- Floor and frame of a bench screw feeder; 400 a year, indoors. At most 3.5 kg.
- Carries 200 N on four feet. A rail and a separator on it keep a 0.5 mm gap.
- Datum: x from the middle, y from the cabinet's front edge, mm.
- Cabinet inside: x ±123.5, y 16.5 to 448. M4 screws enter the sides at y 70, 232.5, 395 and the ends at x ±75, 5 above the underside.
- M10 feet: (±100,70), (±100,393).
- From above, M5: (±29.5,151). M4: (-50,86), (-50,186), (-67,348), (-67,390), (-113,362), (-110,36). M3: (65,157), (65,173), (83,277.5), (83,312.5), (-104,260), (-104,335), (118,140), (118,266), (20,232), (-45,232), (-10,42), (-55,42). The M4 at (-113,362) and (-110,36) clamp earth leads: through the plate, mains earth reaches the front panel.
- From below into parts above, M4: (±65,215), (±44,321.5), (±25,404), (75,404), (102,418), (102,436). M5: (-16,81), (-4,91); 3 mm dowels: (-17,92), (-3,80).
- From below into the plate, M3: (83,440), (92,440), (10,385), (5,260), (0,135), (109,418).
- A 10 mm hose passes at (15,91), a sensor plug at (2,60).

Stiffness and mass settle the plate. In 10 mm aluminium 6061-T6 it weighs 2.8 kg; steel of the same size would weigh 8.2 kg. With the whole 200 N at mid-span between the feet, 323 mm apart, it sags about 0.1 mm. At 5 mm it would sag eight times as much and tilt rail and separator toward each other.

The thickness also takes M4 threads in the edges, with 3 mm of metal above and below, and gives the M10 feet one diameter of thread.

It is flat bar with milled edges. All upright holes are made from below in one set-up, so feet, dowels and mountings keep their places to each other; the edge threads follow in a jig.

Screws that rise into parts above sit in counterbores 5.5 mm deep. That hides an M5 head and leaves 4.5 mm under it. The dowel holes are reamed to 2.98 mm to grip the pins. Hose and sensor plug get plain 20 and 18 mm holes. The plate stays bare: it carries earth between its two earth screws and to the parts screwed to it, and anodising would insulate them.

The model, in build123d:

```python
"""Base plate."""

from build123d import *

UP, DOWN, RIGHT, LEFT, BACK, FRONT = (0, 0, 1), (0, 0, -1), (1, 0, 0), (-1, 0, 0), (0, 1, 0), (0, -1, 0)
SIDES = (-1, 1)
UNDER = (Align.CENTER, Align.CENTER, Align.MAX)
G8, G4 = 9.73, 13.16  # ISO 228 G1/8 and G1/4
PITCH = {2: 0.4, 3: 0.5, 4: 0.7, 5: 0.8, 8: 1.25, 10: 1.5, 14: 1, G8: 0.907, G4: 1.337}
CLEAR = {2: 2.4, 3: 3.4, 4: 4.5, 5: 5.5}  # ISO 273 medium
COUNTERBORE = {3: 6.5, 4: 8, 5: 10}
WIDTH = 250
LENGTH = 450
BASE_T = 10
SHEET = 1.5  # thickness of the cabinet's sheet
INSIDE = WIDTH / 2 - SHEET
PANEL_Y = 15
REAR_T = 2
PANEL_IN = PANEL_Y + SHEET
REAR_IN = LENGTH - REAR_T
PANEL_SCREW_X = 75
COVER_SCREW_Y = (70, 232.5, 395)
FOOT_X = 100
FOOT_Y = (70, 393)
BONDS = [(-113, 362), (-110, 36)]
PLATE_Y = 400
PLATE_T = 8
PLATE_SCREW_X = (-25, 25, 75)
HOPPER_Y = 225
HOPPER_L = 105
REAR_WALL_Y = HOPPER_Y + SHEET + HOPPER_L
POST_X = 65
REAR_FOOT_X = 44
POST_Y, REAR_FOOT_Y = HOPPER_Y - 10, REAR_WALL_Y - 10
RAIL_Y = 100.5
MOUNT_X = 29.5
MOUNT_Y = 151
SEP_Y = RAIL_Y - 0.5
STROKE = 15
DROP = -9
STAND_X = -10
STAND_Y = -14
STAND_SCREWS, STAND_PINS = [(s * 6, s * 5) for s in SIDES], [(s * 7, -s * 6) for s in SIDES]
DOWEL_TIGHT = 2.98
OUTLET, OUTLET_D = (STROKE, SEP_Y + DROP), 20
VALVE_X = 74
SLIDER_VALVE_Y = 165
BLOW_VALVE_Y = 295
SLIDER_VALVE = dict(length=60, outlets=(-9.5, 9.5), inlets=(0, -16, 16), holes=((-8, -9), (8, -9)))
BLOW_VALVE = dict(length=44, outlets=(0,), inlets=(-8, 8), holes=((-17.5, 9), (17.5, 9)))
VALVE_SCREWS = [(VALVE_X + v, y - u) for y, valve in ((SLIDER_VALVE_Y, SLIDER_VALVE), (BLOW_VALVE_Y, BLOW_VALVE)) for u, v in valve["holes"]]
PARTITION_X = -62
PARTITION_Y = 136
PARTITION_SCREWS = [(PARTITION_X + 12, PARTITION_Y + s * 50) for s in SIDES]
SADDLES = {(-104, 260): FRONT, (-104, 335): FRONT, (118, 266): FRONT, (20, 232): LEFT, (-45, 232): LEFT, (-10, 42): LEFT, (-55, 42): LEFT, (118, 140): FRONT}  # with the way of the bundle
HOSE_SADDLE = (109, 418)
RING = (104, 440)
RING_SCREWS = [(RING[0] - x, RING[1]) for x in (12, 21)]
RING_SADDLES, RING_HOLE, RING_HOLE_D = [(10, 385), (5, 260), (0, 135)], (2, 60), 18  # its lead runs under the base plate
UNDER_SINK = 5.5  # depth of the counterbores under the base plate
GUARD_SCREW_OFF = 12
MAINS_GUARD_X = -79
GEAR_GUARD_X = 114
MAINS_GUARD_SCREW_Y, GEAR_GUARD_SCREW_Y = (348, 390), (418, 436)
FEET = [(s * FOOT_X, y) for s in SIDES for y in FOOT_Y]
MOUNTS = [(s * MOUNT_X, MOUNT_Y) for s in SIDES]
POSTS = [(s * POST_X, POST_Y) for s in SIDES]
REAR_FEET = [(s * REAR_FOOT_X, REAR_FOOT_Y) for s in SIDES]
PLATE_SCREWS = [(x, PLATE_Y + PLATE_T / 2) for x in PLATE_SCREW_X]
MAINS_GUARD_SCREWS = [(MAINS_GUARD_X + GUARD_SCREW_OFF, y) for y in MAINS_GUARD_SCREW_Y]
GEAR_GUARD_FEET = [(GEAR_GUARD_X - GUARD_SCREW_OFF, y) for y in GEAR_GUARD_SCREW_Y]


def at(point, way=UP, across=None):
    """A place whose z axis points along way."""
    return Plane(point, across or (BACK if way[0] else RIGHT), way).location


def block(x, y, z, mode=Mode.ADD):
    """A box between limits."""
    with Locations((sum(x) / 2, sum(y) / 2, sum(z) / 2)):
        Box(abs(x[1] - x[0]), abs(y[1] - y[0]), abs(z[1] - z[0]), mode=mode)


def drill(places, d, depth):
    """Holes into the faces that the places stand on."""
    with Locations(*places):
        Cylinder(d / 2, depth, align=UNDER, mode=Mode.SUBTRACT)


def tap(places, d, depth):
    """Blind threads, drilled three pitches deeper."""
    drill(places, d - PITCH[d], depth + 3 * PITCH[d])
    drill(places, d, depth)


with BuildPart() as plate:
    block((-INSIDE, INSIDE), (PANEL_IN, REAR_IN), (0, BASE_T))
    tap([at((s * INSIDE, y, BASE_T / 2), (s, 0, 0)) for s in SIDES for y in COVER_SCREW_Y], 4, 10)
    tap([at((s * PANEL_SCREW_X, y, BASE_T / 2), way) for s in SIDES for y, way in ((PANEL_IN, FRONT), (REAR_IN, BACK))], 4, 10)
    for d, points in ((10, FEET), (5, MOUNTS), (4, PARTITION_SCREWS + MAINS_GUARD_SCREWS + BONDS), (3, VALVE_SCREWS + RING_SCREWS + RING_SADDLES + [*SADDLES, HOSE_SADDLE])):  # tapped through
        drill([(x, y, BASE_T) for x, y in points], d, BASE_T)
    for d, points in ((4, POSTS + REAR_FEET + PLATE_SCREWS + GEAR_GUARD_FEET), (5, [(STAND_X + x, SEP_Y + STAND_Y + y) for x, y in STAND_SCREWS])):
        with Locations(*[at((x, y, 0), DOWN) for x, y in points]):
            CounterBoreHole(CLEAR[d] / 2, COUNTERBORE[d] / 2, UNDER_SINK, BASE_T)
    drill([(STAND_X + x, SEP_Y + STAND_Y + y, BASE_T) for x, y in STAND_PINS], DOWEL_TIGHT, BASE_T)
    drill([(*OUTLET, BASE_T)], OUTLET_D, BASE_T)
    drill([(*RING_HOLE, BASE_T)], RING_HOLE_D, BASE_T)

result = plate.part
```
